- Floor plate of the welded head that carries a lifting arm. It joins the head to the turning bearing housing below.
- Datum: slew axis, x toward the arm.
- Below: a round housing, 146 mm across, with eight M10 threads on a 128 mm circle, the first at 22.5° from x.
- A bearing nut, 92 mm across, stands up to 15 mm above the housing's top face. It doesn't turn with the head. A hose conduit rises through its centre.
- Above: two upright side plates, 150 mm long along x, are welded on with their outer faces 240 mm apart.
- A cover in front and a cabinet behind lie flat against the head, 150 mm apart.
- Load: the arm's moment of about 3.6 kN m, half through each side plate.
- Indoor use, 30 a year.

Each side plate brings 1.8 kN m to the edge of this plate, while the screws sit nearer the middle. The floor between them is twisted, so it must be thick. At 25.4 mm, a 150 mm wide plate sees about 62 MPa, and twist stiffness grows with the cube of thickness. S355 leaves a good margin next to the welds.

The outline is 150 x 240 mm, flush with the side plates and with the faces that take cover and cabinet.

A 100 mm hole clears the fixed nut by 4 mm all round. The nut stands inside the plate's thickness, so nothing projects into the head. Eight 11 mm holes take the M10 screws. The moment pulls the most loaded one with 4 x 3,600 / (8 x 0.128) = 14 kN.

Plasma cuts the outline and the large hole; the screw holes are drilled. It is painted with the welded head.

CAD program (CadQuery, mm):

```python
"""Head base."""

import cadquery as cq

T25 = 25.4
CLEARANCE = {3: 3.4, 4: 4.5, 5: 5.5, 6: 6.6, 8: 9, 10: 11, 12: 13.5, 16: 17.5, 20: 22}  # ISO 273 medium
SLEW_NUT_D = 92
SLEW_BOLTS = 128
HEAD_L = 150
HEAD_W = 240

base = (
    cq.Workplane("XY")
    .rect(HEAD_L, HEAD_W)
    .circle(SLEW_NUT_D / 2 + 4)
    .extrude(T25)
    .faces(">Z")
    .workplane(origin=(0, 0, T25))
    .polarArray(SLEW_BOLTS / 2, 22.5, 360, 8)
    .hole(CLEARANCE[10])
)

result = base
```
